Shaft and head of a steel-string guitar; 6,000 a year. Datum: nut's front edge, y toward the head, z = 0 at the fingerboard's glue face; mm.

- Fingerboard: 42 wide at y = 0, 50.9 at the body, y = -375.5. Nut: 42 x 5.
- A heel block, rounded at 26.5 radius, meets the underside at z = -26; two 6 x 25 dowels at y = -362.5, x = ±11.
- Truss rod, 6 x 9 x 360, from y = 0 toward the body; its key socket, 7 x 14, is turned from the head. Cover screws, 2 mm, at (±9.3, 4.5) and (0, 30.5) from the nut's back.
- Six tuners: 10 holes, string eye 20.5 above their seat, nut and washer 3.2 high, buttons 21 wide; a 2.2 screw 8.5 inboard and 6.5 nutward of each post.
- Strings at x = ±3.5, ±10.5, ±17.5 must press into the nut; together 1,000 N.
- Planks finish at 50; no hand carving.

The plank decides the shape. With the head tilted back 12 degrees and 14 thick, shaft and head together need 47, so one mahogany plank makes both on the router. The tilt presses the strings into the nut.

The shaft's back is round, 16.5 deep near the nut and deeper toward the body, where it sweeps down at a 25 radius to meet the heel block.

The rod's channel is 6.1 wide and 9 deep, and runs on under the nut to let the key in. The socket's pocket is 10 deep and leaves 6.5 of wood, or 6.0 at its corners, so I make it only 2 longer than the socket.

At 14 thick, the head leaves the string eyes 3.3 above the tuners' nuts. Posts stand 32 apart, 11 clear between buttons, and step inward toward the tip, so each string bends sideways by less than 4 degrees at the nut. Where the shaft meets the head, a thickened blend supports the wood.

The part in CadQuery (millimetres):

```python
"""Neck. Here y runs from the guitar's tail, so the nut's front edge is at y = NUT_Y = 824; z = 0 is the fingerboard's glue face."""

import math

import cadquery as cq

SCALE, NUT_Y = 648, 824
BOARD_L, NUT_W, BOARD_END_W = 463, 42, 53
FRET_Y = [NUT_Y - SCALE * (1 - 2 ** (-n / 12)) for n in range(21)]  # 0 is the nut
NUT_T = 5
JOINT_Y = FRET_Y[15]
JOINT_X = (NUT_W + (BOARD_END_W - NUT_W) * (NUT_Y - JOINT_Y) / BOARD_L) / 2
BASS, TREBLE = -1, 1
DEPTH = 85
AXIS_Z, SHAFT_R, HEEL_R, ELBOW_R = 6, 22.5, 26.5, 25
ELBOW_Y, ELBOW_Z = JOINT_Y + HEEL_R + ELBOW_R, AXIS_Z - HEEL_R - ELBOW_R
SEAT_Z = -26  # the shaft lies in a rebate of the heel, which is a block of its own
DOWEL_D = 6
DOWEL_HOLE = 13.5
DOWELS = [(x, JOINT_Y + 13) for x in (-11, 11)]
FLARE_Y, FLARE_R, VOLUTE_AT, VOLUTE_R = 815, 30, 20, 30
HEAD_ANGLE, HEAD_T = 12, 14
HEAD_HALF = [(NUT_W / 2, 0, 0), (NUT_W / 2, 6.5, 9), (34, 23, 22), (35.5, 52, 124), (22, 123, 14), (37, 141, 6), (27, 154, 25)]
HEAD_CROWN = (0, 161, 65)
HEAD_EDGE_R, RUNOUT_AT, RUNOUT_R = 3, 3.2, 0.5  # the rounded edge runs out just above the nut
HEAD = cq.Plane(  # the head's face
    origin=(0, NUT_Y + NUT_T, 0),
    xDir=(1, 0, 0),
    normal=(0, math.sin(math.radians(HEAD_ANGLE)), math.cos(math.radians(HEAD_ANGLE))),
)
ROD_L = 360
ROD_W = 6
ROD_H = 9
BARREL_L = 14
BARREL_D = 7
KEYWAY_L, SWING_L, SWING_W = 29, 14, 11  # room under the cover for the key, and for a sixth of a turn of it
CHANNELS = [(NUT_Y + (KEYWAY_L - ROD_L - 2) / 2, ROD_L + KEYWAY_L + 2, ROD_W + 0.1, ROD_H),  # middle, length, width, depth
            (NUT_Y - BARREL_L / 2, BARREL_L + 2, BARREL_D + 1, ROD_H + 1), (NUT_Y + KEYWAY_L - SWING_L / 2, SWING_L, SWING_W, ROD_H)]
COVER_SCREWS = [(-9.3, 4.5), (9.3, 4.5), (0, 30.5)]
POSTS = [(22.5, 44.5), (17.5, 76.5), (12.5, 108.5)]
TUNER_HOLE = 10
LUG = (-8.5, -6.5)
PILOT_2 = 1.4
PILOT_TUNER = 1.6
COVER_PILOT = 8
TUNER_PILOT = 9


def mirrored(corners):
    return [(-x, *rest) for x, *rest in reversed(corners)]


def head_outline():
    corners = HEAD_HALF + [HEAD_CROWN] + mirrored(HEAD_HALF)
    outline = cq.Workplane("XY").moveTo(*corners[0][:2])
    for before, (x, y, r), after in zip(corners, corners[1:], corners[2:]):
        corner = cq.Vector(x, y)
        back = (cq.Vector(*before[:2]) - corner).normalized()
        ahead = (cq.Vector(*after[:2]) - corner).normalized()
        half = back.getAngle(ahead) / 2
        start = corner + back * (r / math.tan(half))
        middle = corner + (back + ahead).normalized() * (r / math.sin(half) - r)
        end = corner + ahead * (r / math.tan(half))
        outline = outline.lineTo(start.x, start.y).threePointArc((middle.x, middle.y), (end.x, end.y))
    return outline.lineTo(*corners[-1][:2]).close()


def head_back():
    """The waste behind the head, from the volute to past its tip."""
    middle, end = (
        (VOLUTE_AT - VOLUTE_R * math.sin(a), -HEAD_T - VOLUTE_R * (1 - math.cos(a)))
        for a in (math.radians(27.5), math.radians(55))
    )
    return (
        cq.Workplane(cq.Plane(origin=HEAD.origin, xDir=HEAD.yDir, normal=HEAD.xDir))
        .moveTo(HEAD_CROWN[1], -HEAD_T)
        .lineTo(VOLUTE_AT, -HEAD_T)
        .threePointArc(middle, end)
        .lineTo(end[0], -2 * DEPTH)
        .lineTo(HEAD_CROWN[1], -2 * DEPTH)
        .close()
        .extrude(NUT_W, both=True)
    )


def neck_plan():
    half = [(JOINT_X, JOINT_Y), (NUT_W / 2, NUT_Y), (NUT_W / 2, NUT_Y + NUT_T)]
    return half + mirrored(half)


def runout():
    """The end of the head's rounded edge."""
    r = RUNOUT_R + HEAD_EDGE_R
    hollow = HEAD_EDGE_R + 0.01
    return (
        cq.Workplane("YZ")
        .lineTo(r - hollow, 0)
        .threePointArc(
            (r - hollow * math.sqrt(0.5), hollow * math.sqrt(0.5)),
            (r - math.sqrt(hollow**2 - HEAD_EDGE_R**2), HEAD_EDGE_R),
        )
        .lineTo(0, HEAD_EDGE_R)
        .close()
        .revolve(360, (0, 0), (0, 1))
    )


def neck_blank():
    """The neck's plan and the head, cut to its thickness, before the shaft's back is rounded."""
    head = head_outline().extrude(-2 * HEAD_T).faces(">Z").edges("not <Y").fillet(HEAD_EDGE_R)
    head = head.union(
        cq.Workplane("XY", origin=(0, RUNOUT_AT / 2, -HEAD_EDGE_R / 2)).box(NUT_W, RUNOUT_AT, HEAD_EDGE_R)
    )
    for hand in (BASS, TREBLE):
        head = head.cut(runout().translate((hand * (NUT_W / 2 + RUNOUT_R), RUNOUT_AT, -HEAD_EDGE_R)))
    return (
        cq.Workplane(obj=head.val().moved(HEAD.location))
        .union(cq.Workplane("XY").polyline(neck_plan()).close().extrude(SEAT_Z))
        .cut(head_back())
    )


def elbow():
    """The sweep from the shaft into the heel."""
    return (
        cq.Workplane("XZ", origin=(0, ELBOW_Y, 0))
        .moveTo(-HEEL_R, AXIS_Z)
        .threePointArc((0, AXIS_Z - HEEL_R), (HEEL_R, AXIS_Z))
        .lineTo(HEEL_R, AXIS_Z + HEEL_R)
        .lineTo(-HEEL_R, AXIS_Z + HEEL_R)
        .close()
        .revolve(90, (0, ELBOW_Z), (1, ELBOW_Z))
    )


def shaft():
    """The shaft, flaring into the head."""
    middle, end = (
        (SHAFT_R + FLARE_R * (1 - math.cos(a)), FLARE_Y + FLARE_R * math.sin(a))
        for a in (math.radians(42.5), math.radians(85))
    )
    return (
        cq.Workplane("XY", origin=(0, 0, AXIS_Z))
        .moveTo(SHAFT_R, FLARE_Y)
        .threePointArc(middle, end)
        .lineTo(DEPTH, end[1])
        .lineTo(DEPTH, 1000)
        .lineTo(0, 1000)
        .lineTo(0, ELBOW_Y)
        .lineTo(HEEL_R, ELBOW_Y)
        .close()
        .revolve(360, (0, 0), (0, 1))
    )


neck = shaft().union(elbow()).intersect(neck_blank())

for y, length, width, deep in CHANNELS:
    neck = neck.cut(
        cq.Workplane("XY", origin=(0, y, -deep / 2)).box(width, length, deep).edges("|Z").fillet(2.1)
    )

tuners = [(hand * x, y) for hand in (BASS, TREBLE) for x, y in POSTS]
tuner_screws = [(hand * (x + LUG[0]), y + LUG[1]) for hand in (BASS, TREBLE) for x, y in POSTS]
for plane, z, places, d, deep in (
    (HEAD, -HEAD_T, tuners, TUNER_HOLE, HEAD_T + 1),
    (HEAD, 0, COVER_SCREWS, PILOT_2, COVER_PILOT),
    (HEAD, -HEAD_T, tuner_screws, PILOT_TUNER, TUNER_PILOT),
    (cq.Plane.XY(), SEAT_Z, DOWELS, DOWEL_D, DOWEL_HOLE),
):
    neck = neck.cut(
        cq.Workplane(plane).workplane(offset=z).pushPoints(places).circle(d / 2).extrude(deep, both=True)
    )

result = neck
```
